A tool arm rides up and down a column on this plate. Positions are from the plate's centre.

- Behind it: two guide blocks, centres 83 mm above and below, each with four M10 threads on 62 mm (upright) x 82 mm (across).
- In front: two steel lugs, 94 mm wide and 10 mm thick, hold the arm's hinge. Their outer faces are 150 mm above and below centre.
- Also behind: a stop bracket held by four M8 screws, 19 and 37 mm to one side, 11 mm above and below centre. The screws come from behind and reach 10 mm into the plate.
- Load: the arm tilts the lugs with up to 720 N m.
- At the bottom it passes between gussets 109.6 mm apart.
- 60 a year.

Everything here meets on one flat piece, so I laser-cut it from slightly thicker S355 and weld the lugs on. The face for the guide blocks is milled flat, down to 12 mm, and drilled afterwards, because welding would pull it out of true.

The plate is 300 mm high, level with the lugs' outer faces. It is 100 mm wide at the blocks and narrows to 94 mm over the last 24 mm at each end. That matches the lugs and eases the plate in between the gussets.

The 720 N m pulls the lugs with 720 / 0.29 = 2.5 kN each. The nearest screw row is 31 mm away, so the plate bends with 78 N m. Across the two 11 mm holes that is about 41 MPa. The 12 mm also gives the stop bracket's M8 screws their full 10 mm of thread.

The part in CadQuery (millimetres):

```python
"""Carriage plate. Its ends narrow a little, to pass between the gussets.

x runs up, y toward the stop bracket's side and z toward the arm; the origin is the middle of the face for the guide blocks.
"""

import cadquery as cq

CLEAR = {4: 4.5, 5: 5.5, 6: 6.6, 8: 9, 10: 11, 12: 13.5}
BLOCK_W = 100
BLOCK_ALONG = 62
BLOCK_ACROSS = 82
BLOCK_PITCH = 166
DOG_SCREWS = [(y, s * 11) for y in (19, 37) for s in (-1, 1)]  # across, up
CARRIAGE_H, CARRIAGE_T, CARRIAGE_END_W, CARRIAGE_TAPER = 300, 12, 94, 24
CARRIAGE_HOLES = [(b * BLOCK_PITCH / 2 + a * BLOCK_ALONG / 2, s * BLOCK_ACROSS / 2) for b in (-1, 1) for a in (-1, 1) for s in (-1, 1)]


def both_sides(half):
    """Corners on the +y side, completed by their mirror image."""
    return half + [(x, -y) for x, y in reversed(half)]


CARRIAGE_OUTLINE = both_sides([(CARRIAGE_H / 2, CARRIAGE_END_W / 2), (CARRIAGE_H / 2 - CARRIAGE_TAPER, BLOCK_W / 2),
                               (CARRIAGE_TAPER - CARRIAGE_H / 2, BLOCK_W / 2), (-CARRIAGE_H / 2, CARRIAGE_END_W / 2)])

plate = cq.Workplane("XY").polyline(CARRIAGE_OUTLINE).close().extrude(CARRIAGE_T)
plate = plate.cut(cq.Workplane("XY").pushPoints(CARRIAGE_HOLES).circle(CLEAR[10] / 2).extrude(CARRIAGE_T))
plate = plate.cut(
    cq.Workplane("XY").pushPoints([(z, y) for y, z in DOG_SCREWS]).circle(8 / 2).extrude(CARRIAGE_T)  # M8 for the stop bracket
)

result = plate
```
